Swings a toy car's left door out to become a robot's arm. Positions with the door shut, in the chest's frame, mm: x left of the middle, y rearward, z up.

- Shoulder pin: 2 diameter at (17.8, −93.5); free height z 14.6 to 23.5.
- Elbow pin: 2 diameter at (23.5, −69.8); free height z 10.5 to 18.1.
- Opening: 65° outward. A ball-ended stud, 3.6 diameter, pushes the link open and comes to rest with its ball's centre at (13.4, −88.7, 21.4); it must be free to leave the stud if pulled further.
- Overtravel: 3°, then stop on a post at x 10.6 to 14.2, front face y −93.1, top z 16.2.
- Closing spring: coiled round the shoulder pin, 3.5 N mm, upper leg at z 13.9.
- Shut, the door's wheel tub lies beyond x 21.7, and beyond x 21.1 near y −86.
- On the inner side a parallel guide link keeps the door from turning: a bar 2.4 wide between pins at (13.8, −86.7) and (19.5, −63), with eyes 4.8 across, z 14.2 to 18.
- Load: 10 N across the elbow when open, taken by the post.
- 300,000 a year.

Several contacts at different heights meet round one pin, so I build them as levels of one acetal moulding. It slides on stud and pins without grease.

The hubs are 4.6 across and fill their gaps with 0.1 at each end. They are 8.7 long at the shoulder and 7.4 at the elbow, so the arm droops little on 2.1 bores.

The shank is 3.2 high and cranked inward, and passes the wheel tub by about 0.4 and the guide link by about 0.3. Beside the shoulder hub, 10 N at the elbow gives 215 N mm on a section 3.8 wide: 215 / (3.2 × 3.8² / 6) = 28 MPa, under half of acetal's strength.

High on the shoulder hub a finger meets the stud on one side only, so a pull simply lifts it off. At shank level a short tail swings round to the post and stops the arm.

Below the shank a 1.6 peg reaches down past the spring's leg and takes its pull.

The part in build123d (millimetres):

```python
"""Left link."""

import math
from build123d import *

DRAFT = 1
PIVOT_PLAY = 0.1  # of a steel pin in an eye of the linkages, and at each end of a link's hub
LEAD = 0.3  # chamfer at the mouth of a bore
PIN_D = 2
PIVOT_D = PIN_D + PIVOT_PLAY
EYE_R = 2.3


def swung(point, centre, angle):
    """A point of an outline turned about a centre, counter-clockwise."""
    u, v, a = point[0] - centre[0], point[1] - centre[1], math.radians(angle)
    return (centre[0] + u * math.cos(a) - v * math.sin(a), centre[1] + u * math.sin(a) + v * math.cos(a), *point[2:])


def polar(centre, radius, angle):
    return swung((centre[0] + radius, centre[1]), centre, angle)


SHOULDER, ELBOW = (17.8, -93.5), (23.5, -69.8)
ARM_SWING = 65
LINK_Z = 16.4
LINK_H = 3.2
HUB_Z, SHOULDER_HUB_Z = (10.6, 18), (14.7, 23.4)  # of the main link's elbow and of its shoulder
LINK_SHANK = [(16.6, -93.5), (20, -94), (20.7, -91), (20.7, -83), (21.3, -78), (21.3, -74), (22.6, -72.4), (24, -71), (22.8, -68.6), (19.1, -71), (17.2, -84)]  # cranked to clear the wheel tub
FINGER = [(17.8, -93.1), (11.9, -94.1, 0.7), (12.3, -92, 1.5), (14.6, -90.2, 2), (18, -90.6, 1), (19.4, -92.5)]
FINGER_Z = 19.3
LINK_TAIL = [(11.7, -93.3, 0.3), (15, -93.3), (17.8, -92.5), (17.8, -95.8), (14.6, -96.4, 3), (11.7, -95.4, 0.8)]
ARM_SPRING_Z = 11.8
SPRING_PEG, SPRING_PEG_D = polar(SHOULDER, 5.2, 82), 1.6  # under the link
RECESS = 0.5


def spot(axis, u, v, w):
    """The point (u, v) of an outline, at w along the axis."""
    return Vector({"x": (w, u, v), "y": (u, w, v), "z": (u, v, w)}[axis])


def inset(corners, by):
    """The outline drawn in all round."""
    points = [Vector(p[0], p[1]) for p in corners]
    way = math.copysign(1, sum(a.cross(b).Z for a, b in zip(points, points[1:] + points[:1])))
    out = []
    for k, (p, corner) in enumerate(zip(points, corners)):
        a, b = (p - points[k - 1]).normalized(), (points[(k + 1) % len(points)] - p).normalized()
        q = p + Vector(0, 0, way).cross(a + b) * by / (1 + a.dot(b))
        radius = corner[2] if len(corner) > 2 else 0
        out.append((q.X, q.Y, radius and max(radius - by * math.copysign(1, way * a.cross(b).Z), 0.1)))
    return out


def outline(axis, corners, at):
    """The sketch of an outline, with its corner radii. at: its place on the axis, or a function of u for a slanted sketch."""
    place = lambda p: spot(axis, p.X, p.Y, at(p.X) if callable(at) else at)
    points, bends = [Vector(p[0], p[1]) for p in corners], []
    for k, (p, corner) in enumerate(zip(points, corners)):
        a, b = points[k - 1] - p, points[(k + 1) % len(points)] - p
        if len(corner) < 3 or not corner[2]:
            bends.append([p])
            continue
        half = math.radians(a.get_angle(b)) / 2
        run = min(corner[2] / math.tan(half), 0.49 * a.length, 0.49 * b.length)
        a, b = a.normalized(), b.normalized()
        bends.append([p + a * run, p + (a + b).normalized() * run * (1 - math.sin(half)) / math.cos(half), p + b * run])
    edges = []
    for bend, following in zip(bends, bends[1:] + bends[:1]):
        if len(bend) > 1:
            edges.append(Edge.make_three_point_arc(*map(place, bend)))
        edges.append(Edge.make_line(place(bend[-1]), place(following[0])))
    return Wire(edges)


def prism(axis, corners, start, end, draft=0):
    """An outline extruded from start to end; with draft it narrows toward the end."""
    if not draft:
        return Solid.extrude(Face(outline(axis, corners, start)), spot(axis, 0, 0, end - start))
    narrow = inset(corners, abs(end - start) * math.tan(math.radians(draft)))
    return Solid.make_loft([outline(axis, corners, start), outline(axis, narrow, end)], ruled=True)


def rod(axis, centre, d, start, end, draft=0):
    """A round boss or hole, d across at its start; with draft it narrows toward the end."""
    plane, length = Plane(spot(axis, *centre, start), z_dir=spot(axis, 0, 0, end - start)), abs(end - start)
    if draft:
        return Solid.make_cone(d / 2, d / 2 - length * math.tan(math.radians(draft)), length, plane)
    return Solid.make_cylinder(d / 2, length, plane)


def bore(axis, centre, d, start, end, both=False):
    """A hole with a lead-in where it starts, or at both ends."""
    plane, length, r = Plane(spot(axis, *centre, start), z_dir=spot(axis, 0, 0, end - start)), abs(end - start), d / 2
    mouth = [(0, -0.1), (r + LEAD + 0.1, -0.1), (r, LEAD)]
    far = [(u, length - w) for u, w in reversed(mouth)] if both else [(r, length), (0, length)]
    return plane.location * Solid.revolve(Face(outline("y", mouth + far, 0)), 360, Axis.Z)


def take(*shapes):
    add(shapes, mode=Mode.SUBTRACT)


def link_tail():
    """As it lies in the car."""
    return [swung(p, SHOULDER, ARM_SWING) for p in LINK_TAIL]


with BuildPart() as link:
    add([prism("z", part, LINK_Z, LINK_Z + LINK_H / 2, DRAFT) for part in (LINK_SHANK, link_tail())])
    mirror(about=Plane.XY.offset(LINK_Z))
    # Elbow hub, and shoulder hub with its finger and the peg for the spring
    add([rod("z", centre, 2 * EYE_R, LINK_Z, end, DRAFT) for centre, ends in ((ELBOW, HUB_Z), (SHOULDER, SHOULDER_HUB_Z)) for end in ends])
    add(prism("z", FINGER, FINGER_Z, SHOULDER_HUB_Z[1]))
    add(prism("z", FINGER, LINK_Z, FINGER_Z) & prism("z", LINK_SHANK, LINK_Z, FINGER_Z, DRAFT))
    add(rod("z", SPRING_PEG, SPRING_PEG_D, ARM_SPRING_Z - RECESS, LINK_Z))
    take(bore("z", ELBOW, PIVOT_D, *HUB_Z, both=True), bore("z", SHOULDER, PIVOT_D, *SHOULDER_HUB_Z, both=True))

result = link.part
```
